- Job: carry the two swinging jaws of a small air gripper, contain its air and mount it on a robot.
- Datum: centre of the mounting shoulder; "ahead" is toward the gripped part. Millimetres.
- Robot: a 10 clamp behind the shoulder; or two M5 screws 17 apart, 4 ahead, with an M6 screw passing through, 33 ahead. M5 air fitting at the rear, on the axis.
- Two pistons, 11.85 across with seals for a 12 bore, back to back on a cross axis 18.5 ahead. They rest 1 off centre and move 5.5 outward.
- Jaws 7.85 thick, hub radius 4.5, on 3 m6 × 14 pins 36 ahead and 10.75 off centre. Closed, their heels stop 8.5 off centre, 45 ahead. Their tails arch rearward over the bore's wall, underside as low as 15.3 off centre at its rim when open, and dip into the bore, where the pistons push them outward.
- Spring between the jaws: 6 across, 42 ahead, bowing 1.5 rearward.
- A 4 round magnetic switch senses a piston.
- 8 bar; 270 N outward per pin.
- 1,000 a year, low mass.

Everything here is placed from one axis, so I turn a 31.5 mm blank with its 10 mm shank from 6061-T6 bar and mill the rest. At 1,000 a year a casting die would not save the boring and reaming.

Two flats 15 mm apart leave 1.5 mm of wall beside the 12 mm bore: 3.2 MPa at 8 bar. A land 2 mm wide in the middle stops the pistons, and an 8 mm hole through it joins their chambers. The bore's mouth opens to 13 mm with a 30° lead-in for the seals.

The jaws run in 8 mm slots between cheeks of 3.5 mm. Web and rib stand 0.15 mm off each hub, so a jaw pushed against both lines up with its pin. The pin holes end on a shoulder with a 2 mm knock-out hole.

The spring's channel is 6.3 × 7.8 mm, longer toward the shank for the bow. The air comes through the shank by a 2.5 mm drilling, and a C-slot 10 mm ahead of the shoulder takes the switch.

CAD program (CadQuery, mm):

```python
"""Body: origin in the centre of the mounting shoulder, the shank toward +x, so ahead is -x."""

import math
import cadquery as cq

BODY_D = 31.5
BODY_T = 15  # across the two flats
BODY_L = 48.5
NOSE_R = 32
EDGE = 0.3  # chamfer of edges and hole mouths
FLAT_W = 27.3  # width of a flat between its chamfers
SHANK_D = 10  # h9, for the 10 mm clamps of end-of-arm tooling
SHANK_L = 15.5
SHANK_ROOT_R = 0.4
SHANK_CHAMFER = 0.4
MOUNT_D = 5  # two M5 threads
MOUNT_MOUTH_D = 5.3
MOUNT_X = -4
MOUNT_PITCH = 17
BOLT_D = 6.6  # clearance for an M6 mounting screw
BOLT_X = -33
SENSOR_X = -10  # C-slot for a 4 mm round magnetic switch; the switch is an accessory
SENSOR_Z = 5.5
SENSOR_D = 4.2
SENSOR_NECK = 3.5
SENSOR_DEPTH = 4.2
SENSOR_FLOOR_R = 1
PIVOT_X = -36
PIVOT_Y = 10.75
PIN_HOLE_D = 2.98  # reamed down to a shoulder, a press fit on the m6 pin
KNOCK_OUT_D = 2  # through the shoulder: vents the hole, and lets a punch drive the pin out
BORE_X = -18.5
MOUTH_D = 13
MOUTH_Y = 14.3  # where the mouth's lead-in begins
LEAD_IN = 30  # degrees, lets the seal's lip in unharmed
BORE_D = 12  # H8 before anodising
LAND_Y = 1  # half width of the land on which the pistons bottom
LAND_D = 8  # hole that joins the two chambers
PORT_D = 5  # M5 air port for a push-in fitting with a face seal
PORT_PITCH = 0.8
PORT_THREAD_L = 7
PORT_DRILL_L = 12
AIR_D = 2.5  # drilling from the port to the land
DRILL_POINT = 140
SLOT_W = 8
SLOT_R = 3  # corners that the end mill leaves
WALL_Y = 14.5  # top of the cylinder's wall, under the arch of the tail
WALL_X = -28
HUB_GAP = 0.15  # to the web and to the rib; pushed against both, a jaw takes its pin
RIB_Y = 12  # top of the rib behind the hub
RELIEF_W = 3  # each side of the rib, clears the hub's edges
STOP_Y = 8.5  # the closing stop
STOP_X = -44.5
WEB_END_X = -46.5
HUB_R = 4.5
SPRING_ARM = 6  # ahead of the pivot
SPRING_HOLE_D = 6.3  # width of the spring's channel through the web
SPRING_BOW = 1.5
PIN_L = 14
PIN_SUNK = 0.2
NOSE_X = NOSE_R - BODY_L  # centre of the nose's arch
WEB_Y = PIVOT_Y - HUB_R - HUB_GAP
RIB_X = PIVOT_X + HUB_R + HUB_GAP
RELIEF_X = WALL_X - SLOT_R  # centre of a relief's round end
PIN_Z = BODY_T / 2 - PIN_SUNK - PIN_L  # the shoulder on which a pin stops
SPRING_X = PIVOT_X - SPRING_ARM
LEAD_IN_L = (MOUTH_D - BORE_D) / 2 / math.tan(math.radians(LEAD_IN))
MOUNTS = [(MOUNT_X, s * MOUNT_PITCH / 2) for s in (1, -1)]
PIVOTS = [(PIVOT_X, s * PIVOT_Y) for s in (1, -1)]
THROUGH_HOLES = [(MOUNT_D, MOUNT_MOUTH_D, MOUNTS), (BOLT_D, BOLT_D + 2 * EDGE, [(BOLT_X, 0)])]  # size, mouth, places
PIN_MOUTH_D = PIN_HOLE_D + 2 * EDGE


def side_plane(side, y):
    """A plane parallel to the body's centre plane, y out on that side and facing outward."""
    return cq.Workplane(cq.Plane(origin=(0, side * y, 0), xDir=(1, 0, 0), normal=(0, side, 0)))


half, radius, shank = BODY_T / 2, BODY_D / 2, SHANK_D / 2

# turned blank
body = (
    cq.Workplane("XY")
    .polyline([(-BODY_L - 1, 0), (0, 0), (0, radius - EDGE), (-EDGE, radius), (-BODY_L - 1, radius)])
    .close()
    .revolve(360, (0, 0, 0), (1, 0, 0))
)

# two flats with chamfered edges
flats = cq.Workplane("XY").box(4 * BODY_L, FLAT_W + BODY_T / 2, BODY_T).edges("|X").chamfer(BODY_T / 4)
body = body.intersect(flats)

# arched nose
nose = (
    cq.Workplane("XY", origin=(NOSE_X, 0, -half))
    .circle(NOSE_R)
    .extrude(BODY_T)
    .edges("%CIRCLE")
    .chamfer(EDGE)
)
body = body.intersect(nose)

# shank
body = body.union(
    cq.Workplane("XY")
    .polyline([(0, 0), (SHANK_L, 0), (SHANK_L, shank - SHANK_CHAMFER), (SHANK_L - SHANK_CHAMFER, shank), (0, shank)])
    .close()
    .revolve(360, (0, 0, 0), (1, 0, 0))
)
body = body.edges(cq.selectors.NearestToPointSelector((0, 0, 0))).fillet(SHANK_ROOT_R)

for side in (1, -1):
    # jaw slot: over the cylinder's wall, over the rib, round the hub, over the stop, and past the web's end
    front = -BODY_L - SLOT_W
    for floor, x0, x1 in (
        (WALL_Y, PIVOT_X, BORE_X),
        (RIB_Y, STOP_X, WALL_X),
        (WEB_Y, STOP_X, RIB_X),
        (STOP_Y, front, RIB_X),
        (0, front, WEB_END_X),
    ):
        body = body.cut(
            side_plane(side, floor)
            .center((x0 + x1) / 2, 0)
            .rect(x1 - x0, SLOT_W)
            .extrude(radius)
            .edges("|Y")
            .fillet(SLOT_R)
        )
    # reliefs beside the rib
    body = body.cut(
        side_plane(side, WEB_Y)
        .pushPoints([((PIVOT_X + RELIEF_X) / 2, s * (SLOT_W - RELIEF_W) / 2) for s in (1, -1)])
        .slot2D(RELIEF_X - PIVOT_X + RELIEF_W, RELIEF_W)
        .extrude(radius)
    )
    # chamfer of the spring's channel, at the end toward which the spring bows
    body = body.cut(
        cq.Workplane(
            obj=cq.Solid.makeCone(
                SPRING_HOLE_D / 2,
                SPRING_HOLE_D / 2 + EDGE,
                EDGE,
                cq.Vector(SPRING_X + SPRING_BOW, side * (WEB_Y - EDGE), 0),
                cq.Vector(0, side, 0),
            )
        )
    )

# cylinder bores, each with its lead-in and mouth
bore = (
    cq.Workplane("XY", origin=(BORE_X, 0, 0))
    .polyline([
        (0, 0), (LAND_D / 2, 0), (LAND_D / 2, LAND_Y), (BORE_D / 2, LAND_Y), (BORE_D / 2, MOUTH_Y - LEAD_IN_L),
        (MOUTH_D / 2, MOUTH_Y), (MOUTH_D / 2, BODY_D), (0, BODY_D),
    ])
    .close()
    .revolve(360, (0, 0, 0), (0, 1, 0))
)
body = body.cut(bore).cut(bore.mirror("XZ"))

# spring channel, sensor slot, and the chamfers between flats and shoulder
spring_channel = (
    cq.Workplane("XZ", origin=(SPRING_X + SPRING_BOW / 2, BODY_D, 0))
    .slot2D(SPRING_BOW + SPRING_HOLE_D, SPRING_HOLE_D)
    .extrude(2 * BODY_D)
)
sensor_slot = cq.Workplane("XZ", origin=(SENSOR_X, BODY_D, SENSOR_Z)).circle(SENSOR_D / 2).extrude(2 * BODY_D)
sensor_neck = (
    cq.Workplane("XZ", origin=(SENSOR_X, BODY_D, half))
    .rect(SENSOR_NECK, 2 * SENSOR_DEPTH)
    .extrude(2 * BODY_D)
    .edges("|Y")
    .fillet(SENSOR_FLOOR_R)
)
shoulder_chamfers = (
    cq.Workplane("XZ", origin=(0, BODY_D, 0))
    .pushPoints([(0, half), (0, -half)])
    .polygon(4, 2 * EDGE)
    .extrude(2 * BODY_D)
)
body = body.cut(spring_channel).cut(sensor_slot).cut(sensor_neck).cut(shoulder_chamfers)

# air port and the drilling to the land
core = (PORT_D - PORT_PITCH) / 2
point = (core - AIR_D / 2) / math.tan(math.radians(DRILL_POINT / 2))
body = body.cut(
    cq.Workplane("XY")
    .polyline([
        (BORE_X, 0), (SHANK_L, 0), (SHANK_L, PORT_D / 2), (SHANK_L - PORT_THREAD_L, PORT_D / 2), (SHANK_L - PORT_THREAD_L, core),
        (SHANK_L - PORT_DRILL_L, core), (SHANK_L - PORT_DRILL_L - point, AIR_D / 2), (BORE_X, AIR_D / 2),
    ])
    .close()
    .revolve(360, (0, 0, 0), (1, 0, 0))
)

# mounting threads and bolt hole, chamfered on both flats
for d, mouth, places in THROUGH_HOLES:
    for side in (1, -1):
        face = cq.Workplane(cq.Plane(origin=(0, 0, side * half), xDir=(1, 0, 0), normal=(0, 0, side)))
        body = body.copyWorkplane(face).pushPoints(places).cskHole(d, mouth, 90, depth=half)

# pin holes, each with its shoulder
body = (
    body.copyWorkplane(cq.Workplane("XY", origin=(0, 0, half)))
    .pushPoints(PIVOTS)
    .cskHole(PIN_HOLE_D, PIN_MOUTH_D, 90, depth=half - PIN_Z)
    .pushPoints(PIVOTS)
    .hole(KNOCK_OUT_D)
)

result = body
```
